- A submersible's gripper has two fingers that pivot between a pair of these plates. Two grippers: 4 a year.
- Datum: midway between the finger pins; x ahead, y across.
- Pins: 12 mm, at y = ±52.
- A round stainless palm, 112 across, ends at x = -30. The plates stand on it, one each side of a 16.6 mm gap; each may lie up to 21 from the palm's centre plane.
- Closing, a crosshead in the gap pulls each finger's lever, and each pin pushes toward the palm with about 7.5 kN, shared by the pair.
- The gripper also holds 25 kg, 130 ahead of the pins.
- Sea water, sand and knocks.

The load is mostly a push from pin to palm, so a flat plate on edge is enough. It is cut from 12 mm 316, which welds to the stainless palm. The pin holes are reamed after welding, with the pair in line; otherwise the pins would bind.

Each pin puts 3.75 kN on a plate: over 12 × 12 mm, 26 MPa. At least 11 mm of metal stays round each hole.

The foot is 100 wide. With the plate's outer face 20.3 from the centre plane, the round palm is still 104 wide there, so the whole foot can be welded. From the foot the plate widens to 138 at the pins, and its outer corners are rounded to 14 so that they catch less.

CAD program (build123d, mm):

```python
"""Jaw cheek."""

from build123d import *

PORT, STARBOARD = 1, -1
SIDES = {PORT: "Port", STARBOARD: "Starboard"}
WELD_GAP = 0.1
PALM_Z = 275
PALM_T = 15
FINGER_Z = 320
FINGER_Y = 52
JAW_CHEEK_T = 12


def outline(*corners, mode=Mode.ADD):
    """A polygon in the sketch at hand; a corner's third number is its radius."""
    face = Face(Wire.make_polygon([corner[:2] for corner in corners]))
    for x, y, *radius in corners:
        if radius:
            face = face.fillet_2d(radius[0], [face.vertices().sort_by_distance((x, y, 0))[0]])
    add(face, mode=mode)


def holes(diameter, points):
    """Round holes in the sketch at hand."""
    with Locations(*points):
        Circle(diameter / 2, mode=Mode.SUBTRACT)


def slab(thickness):
    """The sketch as a plate, half of it on each side of its plane."""
    extrude(amount=thickness / 2, both=True)


foot = PALM_Z + PALM_T + WELD_GAP - FINGER_Z
with BuildPart() as part:
    with BuildSketch():
        outline((foot, -50), (-8, -FINGER_Y - 17, 14), (17, -FINGER_Y - 17, 14), (17, FINGER_Y + 17, 14), (-8, FINGER_Y + 17, 14), (foot, 50))
        holes(12, [(0, side * FINGER_Y) for side in SIDES])
    slab(JAW_CHEEK_T)

result = part.part
```
